- Rear stop for 60 tape feeders that slide onto a slotted table, side by side at 12.5 mm. It sets where each one ends and stands.
- Datum: the table's top, at the plane where the feeders stop. The table is 774 mm wide and 20 mm thick, and ends 12 mm behind that plane. The first lane begins 13 mm from its left end. In each lane the feeder's foot runs in a slot, 3.3 mm wide and 5 mm deep, which ends 4 mm behind that plane.
- Each feeder has a pointed 5 mm pin, 10 mm long, 148 mm up and 7.75 mm from its lane's left edge.
- Each also has a pointed tab, 3 mm thick, 5.2 mm high and 10 mm long, 14 mm up and 1.75 mm from that edge.
- Two power rails, 366 mm long, hang on the front from 50 to 140 mm up. Each is centred on 30 lanes and has two M3 threads at mid-height, 300 mm apart.
- Moving tape passes 17 mm behind the datum and 190 mm up.
- A feeder is pushed home with up to 100 N.
- 300 a year.

All 60 feeders take their position from this one piece, so all their holes are made in one clamping. I mill it from 6061-T6 plate, 774 mm long, 160 mm high and 12 mm thick. That takes the whole 10 mm of pin and tab and stays 5 mm clear of the tape.

Each lane has two holes. The upper one is reamed to 5 mm and locates the feeder's pin. The lower is 6.1 mm, because the tab's diagonal is 6.0 mm; it only keeps the foot from swinging. Both have a countersunk mouth, 8 and 10 mm wide, so a feeder that arrives a little off finds its way in.

Four M5 screws come up through the table, 237.5 mm apart. A 100 N push at pin height bends a strip of that width by about 0.05 mm, and the bar springs back. The power rails are screwed on from behind.

The part in build123d (millimetres):

```python
"""Stop bar, drawn from the machine's origin with +Y to the rear: the table's top is at z = 690, its left end at x = -413, and the feeders stop at y = -356.
Names that make_stop_bar doesn't use belong to other pieces of the machine."""

import math
from typing import NamedTuple
from build123d import *

X, Y, Z = Vector(1, 0, 0), Vector(0, 1, 0), Vector(0, 0, 1)
HALF_TURN = Rot(0, 0, 180)
ADD, CUT = Mode.ADD, Mode.SUBTRACT
LEFT, RIGHT = -1, 1
STANDING = (Align.CENTER, Align.CENTER, Align.MIN)


def facing(point, way, x_dir=None):
    """A place at point whose z runs along way."""
    return Location(Plane(Vector(point), x_dir=x_dir, z_dir=Vector(way)))


def about(middle, size):
    return middle - size / 2, middle + size / 2


def block(xs, ys, zs, mode=ADD):
    with Locations((sum(xs) / 2, sum(ys) / 2, sum(zs) / 2)):
        Box(abs(xs[1] - xs[0]), abs(ys[1] - ys[0]), abs(zs[1] - zs[0]), mode=mode)


def rounds(points, way, d, length, mode=ADD):
    """Cylinders that start at the points and run along way."""
    with Locations(*[facing(point, way) for point in points]):
        Cylinder(d / 2, length, align=STANDING, mode=mode)


def holes(points, way, d, depth):
    rounds(points, way, d, depth, CUT)


def row(count, pitch, middle=0):
    return [middle + (k - (count - 1) / 2) * pitch for k in range(count)]


CAP = "ISO4762"
BUTTON = "ISO7380"
SUNK = "ISO10642"
PITCH = {2: 0.4, 2.5: 0.45, 3: 0.5, 4: 0.7, 5: 0.8, 6: 1, 8: 1.25, 10: 1.5, 20: 2.5}
CLEARANCE = {2: 2.4, 2.5: 2.9, 3: 3.4, 4: 4.5, 5: 5.5, 6: 6.6, 8: 9, 10: 11}
COUNTERBORE = {2: 4.4, 2.5: 5.5, 3: 6.5, 4: 8.5, 5: 9.5, 6: 11, 8: 15, 10: 18}


class Screws(NamedTuple):
    """A pattern of like screws: where the heads bear, the way the shanks point, and the thickness they pass."""
    kind: str
    d: float
    length: float
    grip: float
    way: Vector
    seats: list

    def at(self, place):
        moved = lambda point: (place * Pos(point)).position
        return self._replace(way=moved(self.way) - place.position, seats=[moved(seat) for seat in self.seats])

    def hand(self, side):
        flip = lambda point: Vector(side * Vector(point).X, Vector(point).Y, Vector(point).Z)
        return self._replace(way=flip(self.way), seats=[flip(seat) for seat in self.seats])

    def along(self, distance):
        return [Vector(seat) + self.way * distance for seat in self.seats]

    @property
    def thread_end(self):
        return self.length + 1.5 * PITCH[self.d] + 0.2

    @property
    def threads(self):
        """The tapped holes of a bought part that takes these screws."""
        return [{"male": False, "d": self.d, "pitch": PITCH[self.d], "from": list(a), "to": list(b)}
                for a, b in zip(self.along(self.grip), self.along(self.thread_end))]


def clearance(screws, sunk=0):
    """Clearance holes; sunk is the depth of a counterbore above the seat."""
    holes(screws.along(-0.5), screws.way, CLEARANCE[screws.d], screws.grip + 1)
    if sunk:
        holes(screws.along(-sunk), screws.way, COUNTERBORE[screws.d], sunk)
    if screws.kind == SUNK:
        with Locations(*[facing(seat, screws.way) for seat in screws.seats]):
            Cone(1.12 * screws.d, 0, 1.12 * screws.d, align=STANDING, mode=CUT)


def tapped(screws, through=0):
    """Tapped holes: through a wall of that thickness, or blind with the tap drill's run-on."""
    pitch, end = PITCH[screws.d], screws.grip + through if through else screws.thread_end
    holes(screws.along(screws.grip - 0.5), screws.way, screws.d, end - screws.grip + (1 if through else 0.5))
    if not through:
        holes(screws.along(end), screws.way, screws.d - pitch, 1.6 * pitch)


HALF_D = 833
SWITCH_AT = (-640, 772)
PIVOT_Y = 88
PIVOT_Z = 996
HOOD_OPENS = 35
SPRING_X, SPRING_FOOT, SPRING_HEAD = 726.5, (128, 970), (640, 997)   # the springs' lever grows from 28 to 46 as the hood opens
Y_RANGE = (-465, 665)
SHOE_Y = -100
SHOE_Z = (1000, 1016)
BEAM_Y = (-200, -80)
X_POSE, X_HALF_TRAVEL = -10, 380
CARRIAGE_Y = (-52, -40)
NOZZLES, LEAN, CONE_L, Z_STROKE = 14, 20, 190, 16
Z_OVER = 0.5   # Z's upper stop lies this far above the place where jaw and raceway line up
WORK_Z, TIP_Z = 892, 904
BASE_T, STAR_STANDOFF = 8, 75
NOZZLE_X, NOZZLE_Y = -25, CARRIAGE_Y[1] + BASE_T + STAR_STANDOFF
LANE, LANE_RANGE, FIXED_RAIL_Y = 300, (50, 460), -238
RAIL_T = 12
GUIDE_Y, EDGE_STRIP = 2.2, 2.95   # the board's edge runs GUIDE_Y off the rail; belt, blade and lip keep to its free 3 mm (IPC-9851)
RAIL_GAPS = [lane + 2 * GUIDE_Y for lane in (LANE, *LANE_RANGE)]   # as drawn, least and most
PULLEY_Z = 865
SECTIONS = [(-273, -723), (225, -225), (273, 723)]   # x of the driven pulley and of the idler
POST_X = 450
ROD_Z, LEAD_Z, LEAD = 735, 785, 3
LIFT_Z, LIFT_STROKE, CLAMP_STROKE = (769, 779), 30, 9
SLOTS, SLOT_PITCH, SLOT_X = 60, 12.5, -400
TABLE_X = (-413, 361)
TABLE_Y = (-900, -344)
TABLE_Z = (670, 690)
FEEDER_Y = (-940, -356)
CHEEK_T = 3
FEEDERS = [(6, 6, "silver"), (16, 4, "blue"), (20, 4, "grey"), (26, 5, "grey"), (32, 3, "white"), (38, 2, "grey"), (42, 2, "grey"), (46, 3, "grey"),
           (50, 2, "white"), (52, 2, "grey"), (54, 1, "white"), (55, 1, "blue"), (56, 1, "blue"), (57, 1, "white"), (58, 1, "white"), (59, 1, "white")]
CART_X = -18
DRAWER_Y = (-1110, -600)
DESK_X = (590, 778)
DESK_LINE = [(-917, 1120), (-950, 1120), (-1020, 1056), (-1020, 1030)]
SWITCH_PLACE = facing((SWITCH_AT[0], -HALF_D, SWITCH_AT[1]), -Y, X)
SPRING_L = math.dist(SPRING_FOOT, SPRING_HEAD)
DESK_WAY = (Vector(0, *DESK_LINE[1]) - Vector(0, *DESK_LINE[2])).normalized()
DESK_PLACE = facing((Vector(sum(DESK_X), *DESK_LINE[1]) + Vector(0, *DESK_LINE[2])) / 2, X.cross(DESK_WAY), X)
BUTTONS_X = (-53, 0, 53)
LIP_Z = 170
CARRIAGE = Pos(X_POSE, 0, 0)
X_BUFFER_AT = (-47, 1052)
HEAD = Pos(NOZZLE_X, NOZZLE_Y, TIP_Z)   # on the carriage
STAR = Pos(0, 0, CONE_L) * Rot(0, -LEAN, 0)   # the cone's apex, z along the star's shaft
STATIONS = [k * 360 / NOZZLES for k in range(NOZZLES)]
FACET_X = 15
SEGMENT_RAIL = facing((FACET_X, 0, 51), -X, Y)
SEGMENT_BLOCK = Pos(0, 0, 10) * SEGMENT_RAIL
Z_FACE_X = -60
Z_BLOCK = facing((Z_FACE_X, 0, 90), X, Y)


def station(angle):
    """Carries a segment from the working station to the one at that angle."""
    return STAR * Rot(0, 0, angle) * STAR.inverse()


FIXED_RAIL, MOVING_RAIL = Pos(0, FIXED_RAIL_Y, 0), Pos(0, FIXED_RAIL_Y + RAIL_GAPS[0], 0) * HALF_TURN   # a rail is drawn from its inner face
CLAMP_Y, CLAMP_TOP = (GUIDE_Y + EDGE_STRIP - 1, GUIDE_Y + EDGE_STRIP), WORK_Z - CLAMP_STROKE
MAGAZINE_Y = (-RAIL_T - 30, -RAIL_T)
CHANGER_STROKE = 4
CHANGER_AT = (-150, MAGAZINE_Y[0] - 6.5, 880)   # the cylinder's rear end


def pulley_place(x, y=0):
    return facing((x, y, PULLEY_Z), Y, X)


STOP_BAR_SCREWS = Screws(CAP, 5, 30, 20, Z, [(SLOT_X + 8 + k * SLOT_PITCH, TABLE_Y[1] - 6, TABLE_Z[0]) for k in (1, 20, 39, 58)])
CHEEK_X, TAB_Z, LINK_Z = (0.25, 0.25 + CHEEK_T), 704, (740, 830)
FEEDER_PIN_AT = (7.75, FEEDER_Y[1], 838)
TAPE_X = 4.05   # every tape's left edge; its holes lie 1.75 from it (EIA-481)
SPROCKET_AT = (-383, 865.2)
SPROCKET_X = about(TAPE_X + 1.75, 0.8)
TABLE_MIDDLE = SLOT_X + SLOTS * SLOT_PITCH / 2
LINK_PLACES = [Pos(x, 0, 0) for x in row(2, SLOTS * SLOT_PITCH / 2, TABLE_MIDDLE)]
LINK_SCREWS = Screws(BUTTON, 3, 16, 12, -Y, [(x, TABLE_Y[1], sum(LINK_Z) / 2) for x in (-150, 150)])
CUT_Z, CUT_STROKE = 605, 30
BLADE_TIP_Y = -343


def slot_x(slot):
    return SLOT_X + slot * SLOT_PITCH


def cheek_xs():
    """The middle of each slot's cheek."""
    return [slot_x(k) + sum(CHEEK_X) / 2 for k in range(SLOTS)]


def make_stop_bar():
    """Two countersunk holes for each slot: the reamed upper one takes the feeder's pin, the lower one its tab"""
    thickness = TABLE_Y[1] - FEEDER_Y[1]
    with BuildPart() as part:
        block(TABLE_X, (FEEDER_Y[1], TABLE_Y[1]), (TABLE_Z[1], TABLE_Z[1] + 160))
        for d, mouth, points in ((6.1, 10, [(x, FEEDER_Y[1], TAB_Z) for x in cheek_xs()]), (5, 8, [Vector(FEEDER_PIN_AT) + X * slot_x(k) for k in range(SLOTS)])):
            holes(points, Y, d, thickness)
            with Locations(*[facing(point, Y) for point in points]):
                Cone(mouth / 2, 0, mouth / 2, align=STANDING, mode=CUT)
        tapped(STOP_BAR_SCREWS)
        for place in LINK_PLACES:
            clearance(LINK_SCREWS.at(place))
    return part.part


HOOD_SWITCH_X = (711, 735)
HOOD_SWITCH_Y = (-800, -690)
LOCK_AT = (sum(HOOD_SWITCH_X) / 2, HOOD_SWITCH_Y[0], 976)
LOCK_STROKE = 12


def up(place):
    return place.z_axis.direction


HEAD_PLACE = CARRIAGE * HEAD
STAR_PLACE = HEAD_PLACE * STAR
SEGMENT_PLACES = [HEAD_PLACE * station(angle) for angle in STATIONS]


def spring_place(hood, side):
    return facing((side * SPRING_X, hood * SPRING_FOOT[0], SPRING_FOOT[1]), (0, hood * (SPRING_HEAD[0] - SPRING_FOOT[0]), SPRING_HEAD[1] - SPRING_FOOT[1]), X)


HOODS, SIDES = {"rear": 1, "front": -1}, {"left": LEFT, "right": RIGHT}


def joint(name, kind, on, moves, at, axis, limits=None, **more):
    return {"name": name, "type": kind, "on": on, "moves": moves, "at": list(Vector(at)), "axis": list(Vector(axis)), **({"range": list(limits)} if limits else {}), **more}


def stop(name, at, *between):
    return {"joint": name, "at": at, "between": list(between)}


def drive(name, by, rated, peak, speed, **more):
    return {"joint": name, "by": by, "rated": rated, "peak": peak, "speed": speed, **more}


X_RANGE = (-X_HALF_TRAVEL - X_POSE, X_HALF_TRAVEL - X_POSE)
WIDTH_RANGE = [lane - LANE for lane in LANE_RANGE]
JOINTS = [
    joint("y", "slide", "frame", "gantry", (0, SHOE_Y, SHOE_Z[0]), Y, Y_RANGE),
    joint("x", "slide", "gantry", "carriage", (X_POSE, BEAM_Y[1], X_BUFFER_AT[1]), X, X_RANGE),
    joint("star", "hinge", "carriage", "star", STAR_PLACE.position, up(STAR_PLACE)),
    joint("z", "slide", "carriage", "z mover", (HEAD_PLACE * Z_BLOCK).position, -Z, (-Z_OVER, Z_STROKE)),
    joint("width", "slide", "frame", "moving rail", (0, FIXED_RAIL_Y + RAIL_GAPS[0], ROD_Z), Y, WIDTH_RANGE),
    joint("left lead screw", "hinge", "frame", "left lead screw", (-POST_X, 0, LEAD_Z), Y),
    joint("right lead screw", "hinge", "frame", "right lead screw", (POST_X, 0, LEAD_Z), Y),
    joint("lift", "slide", "frame", "lift table", (0, 0, LIFT_Z[0]), Z, (0, LIFT_STROKE)),
    joint("changer", "slide", "frame", "lock plate", (FIXED_RAIL * Pos(CHANGER_AT)).position, X, (0, CHANGER_STROKE)),
    joint("cutter", "slide", "frame", "blade", (TABLE_MIDDLE, BLADE_TIP_Y, CUT_Z), Y, (0, CUT_STROKE)),
    joint("drawer", "slide", "frame", "drawer", (CART_X, DRAWER_Y[0], LIP_Z), -Y, (0, 400), comes_out=True),
    joint("main switch", "hinge", "frame", "main switch", SWITCH_PLACE.position, Y, (-90, 0), holds_by=["Main switch-1", "Main switch knob-1"]),
]
STOPS = [
    stop("y", Y_RANGE[0], "Right shoe-1", "Y buffer-1"), stop("y", Y_RANGE[1], "Right shoe-1", "Y buffer-2"),
    stop("x", X_RANGE[0], "Buffer pad-1", "X buffer-1"), stop("x", X_RANGE[1], "Buffer pad-2", "X buffer-2"),
    stop("z", -Z_OVER, "Z mover-1", "Z plate-1"), stop("z", Z_STROKE, "Z mover-1", "Z plate-1"),
    stop("width", WIDTH_RANGE[0], "Ball bush-1", "Stop collar-1"), stop("width", WIDTH_RANGE[1], "Slider-1", "Conveyor post-3"),
    stop("drawer", 0, "Drawer front-1", "Left drawer runner-1"),
]
COUPLES = [
    {"follows": "left lead screw", "drive": "width", "ratio": -360 / LEAD, "between": ["Lead screw-1", "Lead nut-1"], "unit": True},
    {"follows": "right lead screw", "drive": "left lead screw", "between": ["Width pulley-2", "Width pulley-1"], "belt": "Width belt-1"},
]
DRIVES = [
    drive("y", ["Y magnets-3", "Y coil-1"], 840, 1800, 2000),   # both coils together, one under each shoe
    drive("x", ["X magnets-1", "X coil-1"], 200, 600, 2500),
    drive("star", ["Star stator-1", "Star rotor-1"], 1.5, 4.5, 1500),
    drive("z", ["Z magnets-1", "Z coil-1"], 18, 60, 1200),   # both coils together
    drive("width", ["Width motor-1", "Width motor rotor-1"], 250, 300, 25),
    drive("lift", ["Lift cylinder-1", "Lift piston-1"], 400, 400, 150),   # 200 N are left to clamp the board
    drive("changer", ["Changer cylinder-1", "Changer rod-1"], 10, 10, 100),
    drive("cutter", ["Cutter cylinder-1", "Cutter slide-1"], 800, 800, 200),
]
FOLLOWERS, LOOPS = [], []
for k, place in enumerate(SEGMENT_PLACES, 1):
    JOINTS += [joint(f"segment {k}", "slide", "star", f"segment {k}", (place * SEGMENT_BLOCK).position, -up(place), (-Z_OVER, Z_STROKE)),
               joint(f"nozzle {k}", "hinge", f"segment {k}", f"nozzle {k}", place.position, up(place))]
    FOLLOWERS.append({"joint": f"segment {k}", "between": [f"Follower-{k}", "Lower jaw-1", "Raceway-1", "Raceway-2"], "toward": 1})   # the upper jaw drives it, not its weight
    DRIVES.append(drive(f"nozzle {k}", [f"Nozzle motor-{k}", f"Nozzle sleeve-{k}"], 0.003, 0.009, 3600))
for r, (name, rail, body) in enumerate((("fixed rail", FIXED_RAIL, "frame"), ("moving rail", MOVING_RAIL, "moving rail"))):
    JOINTS.append(joint(f"{name} clamp", "slide", body, f"{name} clamp", (rail * Pos(0, CLAMP_Y[0], CLAMP_TOP)).position, Z, (0, CLAMP_STROKE)))
    FOLLOWERS.append({"joint": f"{name} clamp", "between": [f"Clamp blade-{r + 1}", "Lift table-1"], "toward": -1})
    for k, pulleys in enumerate(SECTIONS, 1):
        driven, idler, n = f"{name} drive {k}", f"{name} idler {k}", r * len(SECTIONS) + k
        JOINTS += [joint(wheel, "hinge", body, wheel, (rail * pulley_place(x)).position, Y) for wheel, x in zip((driven, idler), pulleys)]
        COUPLES.append({"follows": idler, "drive": driven, "between": [f"Idler pulley-{n}", f"Drive pulley-{n}"], "belt": f"Edge belt-{n}"})
        DRIVES.append(drive(driven, [f"Belt motor-{n}", f"Belt motor shaft-{n}"], 0.3, 0.4, 1430))
for k, (slot, _, _) in enumerate(FEEDERS, 1):
    JOINTS.append(joint(f"feed {k}", "hinge", "frame", f"sprocket {k}", (slot_x(slot) + SPROCKET_X[0], *SPROCKET_AT), -X))
    DRIVES.append(drive(f"feed {k}", [f"Feed motor-{k}", f"Feed motor output-{k}"], 0.15, 0.3, 360))
SPRING_OPEN = (Pos(0, PIVOT_Y, PIVOT_Z) * Rot(HOOD_OPENS, 0, 0) * Pos(0, SPRING_HEAD[0] - PIVOT_Y, SPRING_HEAD[1] - PIVOT_Z)).position - Vector(0, *SPRING_FOOT)
for h, (name, hood) in enumerate(HOODS.items()):
    lock, n = f"{name} lock", 1 + (hood > 0)
    JOINTS.append(joint(lock, "slide", "frame", lock, (-hood * LOCK_AT[0], -hood * LOCK_AT[1], LOCK_AT[2]), Y * -hood, (0, LOCK_STROKE)))
    DRIVES.append(drive(lock, [f"Hood switch-{n}", f"Lock bolt-{n}"], 8, 8, 100))
    JOINTS.append(joint(f"{name} hood", "hinge", "frame", f"{name} hood", (0, hood * PIVOT_Y, PIVOT_Z), X * hood, (0, HOOD_OPENS), after={lock: LOCK_STROKE},
                        holds_by=[f"Gas spring tube-{2 * h + 1}", f"Gas spring rod-{2 * h + 1}"]))
    STOPS.append(stop(f"{name} hood", 0, f"Hood band-{h + 1}", f"Hood buffer-{2 * h + 1}"))
    for hand, side in SIDES.items():
        spring, place = f"{name} {hand} spring", spring_place(hood, side)
        JOINTS += [joint(f"{spring} swing", "hinge", "frame", f"{spring} rod", place.position, X * hood, (0, 45)),
                   joint(f"{spring} stroke", "slide", f"{spring} rod", f"{spring} tube", place.position, up(place), (0, math.ceil(SPRING_OPEN.length - SPRING_L)))]
        LOOPS.append({"between": [f"{spring} tube", f"{name} hood"], "at": [side * SPRING_X, hood * SPRING_HEAD[0], SPRING_HEAD[1]], "axis": [1, 0, 0]})
for x, key, base in zip(BUTTONS_X, ("Start key", "Stop mushroom", "Halt key"), ("Push button base-1", "Stop button base-1", "Push button base-2")):
    JOINTS.append(joint(key.lower(), "slide", "frame", key.lower(), (DESK_PLACE * Pos(x, 0, 0)).position, -up(DESK_PLACE), (0, 4 if x == 0 else 2), holds_by=[base, f"{key}-1"]))

result = make_stop_bar()
```
